The drive of a bottle turntable sits above the bottles and needs carrying from the base beside them. Mesh is held by another piece; this one keeps the drive upright and takes the motor's torque.

Origin: the turntable's axis, level with the top of the seat for the slip ring's support. X points to the base's side.
- Base: side face at x = 153, from y = -6 to the rear and up to z = -177.5, with M4 threads at y = 0, 10 and 20, z = -184. Allow 1 mm up or down for levelling.
- Motor plate, 2 mm thick: hangs below, on M3 x 6 screws from underneath with 0.8 mm washers, at x = 64 and 80, y = ±13. Its upright, at x = 44 to 46, carries the motor, which reaches back over this part to x = 86 with its underside at z = 0.85.
- Slip ring support: stands on top, with M3 threads at x = 116.6, y = ±15.
- Bottles sweep a 69 mm radius, with tops at z = -17.7.
- The case wall is at x = 177.

The drive weighs about 6 N; torque is 0.4 N m. 100 a year.

With mesh held elsewhere, a plain bent strip is stiff enough and cheap at 100 a year. It is 5052 aluminium, 50.8 x 3 mm, laser cut, bent once, tumbled and anodised. The alloy takes the 3 mm inside radius.

The shelf runs from x = 50 to the leg, above the bottles. The leg is 190.5 mm long, and its lowest 13 mm lie flat on the base's side, but for the front 19.4 mm of its width, which stands out past the base.

Even if the whole 6 N hung at the axis, the leg would see 6 x 153 / 56 = 16 MPa at its slots.

Three upright slots in the leg, 4.5 mm wide with 2 mm of travel, give the 1 mm either way for levelling.

The motor plate's four holes are tapped M3 in the shelf. The screws have 3.2 mm left after plate and washer, so they use the full 3 mm and stand 0.2 mm proud, 0.65 mm short of the motor. The slip ring support brings its own threads, so its two holes are 3.4 mm clearance, with screws from below.

The part in CadQuery (millimetres):

```python
"""Motor bracket. Origin on the turntable's axis, level with the top of the shelf."""

import cadquery as cq

SHEET = 3  # thickness of the case's floor, on which the base stands
BASE_W = 306
BASE_H = 178
DECK_Z = SHEET + BASE_H
LEG_SCREWS_Y = (0, 10, 20)
LEG_SCREW_Z = DECK_Z - 6.5
STRIP_W, STRIP_T = 50.8, 3
LEG_X, LEG_H, SHELF_Z, SHELF_X = BASE_W / 2 + STRIP_T, 190.5, 358.5, 50
WEB_X = 101.6
FOOT_SCREWS = [(WEB_X + 15, y) for y in (-15, 15)]
SHELF_SCREWS = [(x, y) for x in (64, 80) for y in (-13, 13)]  # from below
LEG_SLOT = 2
M3 = 3
M3_CLEAR = 3.4
M4_CLEAR = 4.5

# A strip bent at an inside radius of one thickness
bracket = (
    cq.Workplane("XZ")
    .moveTo(SHELF_X, 0)
    .lineTo(LEG_X - 2 * STRIP_T, 0)
    .tangentArcPoint((2 * STRIP_T, -2 * STRIP_T), relative=True)
    .lineTo(LEG_X, -LEG_H)
    .lineTo(LEG_X - STRIP_T, -LEG_H)
    .lineTo(LEG_X - STRIP_T, -2 * STRIP_T)
    .tangentArcPoint((-STRIP_T, STRIP_T), relative=True)
    .lineTo(SHELF_X, -STRIP_T)
    .close()
    .extrude(STRIP_W / 2, both=True)
)

bracket = (
    bracket.copyWorkplane(cq.Workplane("XY"))
    .pushPoints(FOOT_SCREWS)
    .hole(M3_CLEAR)
    .copyWorkplane(cq.Workplane("XY"))
    .pushPoints(SHELF_SCREWS)
    .hole(M3)
)

leg_slots = (
    cq.Workplane("YZ", origin=(LEG_X, 0, 0))
    .pushPoints([(y, LEG_SCREW_Z - SHELF_Z) for y in LEG_SCREWS_Y])
    .slot2D(LEG_SLOT + M4_CLEAR, M4_CLEAR, 90)
    .extrude(-STRIP_T)
)

result = bracket.cut(leg_slots)
```
